Three cables of 14 to 16 mm hang in a loop between a crane post and a platform that rises and falls beside it, and their fixed ends need a holder on the post. The post is 300 mm wide, with its corners rounded to 16 mm; the cables must hang 50, 100 and 150 mm out from its outer face, and 40 mm to one side of that face's edge; the holder on the platform takes the loop's other ends 215 mm farther to that side. Each is gripped by a cable gland with an M25 × 1.5 thread 10 mm long and a 30 mm hexagon. The load is only the cables' weight and their swinging as the crane travels, indoors; ten a year.

The cables hang beside the post rather than in front of it, so the holder has to reach sideways as well as out. A flat horizontal plate does both. I use 10 mm S355, which matches the glands' 10 mm thread, so they screw straight into the plate without nuts.

Three tapped holes in a row, 50 mm apart, leave about 15 mm between the glands' hexagons when they are turned the same way. The plate ends 30 mm past the last hole, where it is 60 mm wide. From there it widens toward the post and meets its flat face along 254 mm. That long root resists the cables' swinging far better than a 60 mm strip would.

The outline is laser-cut, the arm is welded to the post, and the threads are cut after welding.

The model, in CadQuery:

```python
"""Post cable arm.

x = 0 is the post's outer face, and the arm reaches out toward -x. y = 0 is the row of cables; the post begins at y = 40.
"""

import cadquery as cq

LIGHT = 10
GLAND = 25  # cable glands M25 x 1.5
POST_X = 3250
POST = 300
LOOP_X = (-3450, -3500, -3550)

root = -POST_X - POST / 2
tip = LOOP_X[-1] - root - 30

# A profile-cut plate about z = 0.
result = (
    cq.Workplane("XY")
    .polyline([(tip, -30), (0, -30), (0, 310), (-30, 310), (tip, 30)])
    .close()
    .pushPoints([(x - root, 0) for x in LOOP_X])
    .circle(GLAND / 2)
    .extrude(LIGHT / 2, both=True)
)
```
